This part carries the flux through the rotor of a four-pole, 60 Hz induction motor, and holds the copper cage. The motor drives a stirrer at 1,550 rpm with 0.154 N m.

- Stator: 44.5 mm bore, 30.5 mm long, with a 0.35 mm air gap and a peak flux of 0.54 mWb a pole.
- Cage: 14 straight round copper bars of 4.5 mm, torch-brazed into copper rings that lie against both end faces. The rings are 43 mm outside, and their notches reach in to 16.3 mm from the axis.
- Shaft: it enters past a 7.91 mm journal, and drives through a knurl of 8 mm diameter and 20 mm length at the middle.
- The motor must start from any position.
- Stamping the stator leaves 44.5 mm discs, which are free to use.
- Volume: 3,000 a year.

The flux alternates, so the core is a stack of 61 sheets of 0.5 mm M400-50A, stamped from the discs that the stator leaves. The sheets interlock in the die, since glue would burn when the cage is brazed.

Each sheet is turned a little on the last, by one bar pitch in all: 360 / 14 = 25.7°. Without this skew the teeth would settle opposite the poles, and the motor could stick there.

A straight bar cuts across a skewed hole as a chord, and so needs 18.7 x (1 - cos 12.9°) = 0.47 mm more height. Leaning, it also measures 4.67 mm across. The holes are therefore oblong, 5.2 mm radially by 4.9 mm. They leave teeth of 3.4 mm, which average 0.54 mWb / (3.5 x 3.4 x 30.5 mm²) = 1.5 T, and a 0.6 mm bridge outside each bar.

After brazing, the bore is reamed to 7.95 mm, to slide over the journal and press on the knurl. The outside is ground to 43.8 mm.

The part in FreeCAD (millimetres):

```python
"""Rotor core."""

import FreeCAD as App
import Part
from FreeCAD import Vector

STACK = 30.5
STATOR_BORE = 44.5
AIR_GAP = 0.35
ROTOR_D = STATOR_BORE - 2 * AIR_GAP
CORE_BORE = 7.95
BARS = 14
BAR_HOLE = (5.2, 4.9)
BAR_CIRCLE = 18.7
SKEW = 360 / BARS  # one bar's pitch, so that it starts from any position and runs up past a third of its speed


def skewed_holes():
    length, width = BAR_HOLE
    r = width / 2
    x0 = BAR_CIRCLE - (length - width) / 2
    x1 = BAR_CIRCLE + (length - width) / 2
    section = Part.Wire([
        Part.Arc(Vector(x1, -r, 0), Vector(x1 + r, 0, 0), Vector(x1, r, 0)).toShape(),
        Part.LineSegment(Vector(x1, r, 0), Vector(x0, r, 0)).toShape(),
        Part.Arc(Vector(x0, r, 0), Vector(x0 - r, 0, 0), Vector(x0, -r, 0)).toShape(),
        Part.LineSegment(Vector(x0, -r, 0), Vector(x1, -r, 0)).toShape(),
    ])

    # straight sweep, turned by a helix about the axis
    spine = Part.Wire([Part.makeLine(Vector(0, 0, 0), Vector(0, 0, STACK))])
    helix = Part.makeHelix(STACK * 360 / SKEW, STACK, 1)
    sweep = Part.BRepOffsetAPI.MakePipeShell(spine)
    sweep.setAuxiliarySpine(helix, True, 0)
    sweep.add(section)
    sweep.build()
    sweep.makeSolid()
    hole = sweep.shape().translated(Vector(0, 0, -STACK / 2))
    return [hole.rotated(Vector(0, 0, 0), Vector(0, 0, 1), 360 / BARS * k - SKEW / 2) for k in range(BARS)]


bore = CORE_BORE
outside = ROTOR_D

holes = skewed_holes()
base = Vector(0, 0, -STACK / 2)
core = Part.makeCylinder(outside / 2, STACK, base)
core = core.cut(Part.makeCylinder(bore / 2, STACK, base))
core = core.cut(holes)

result = core
Part.show(result)
```
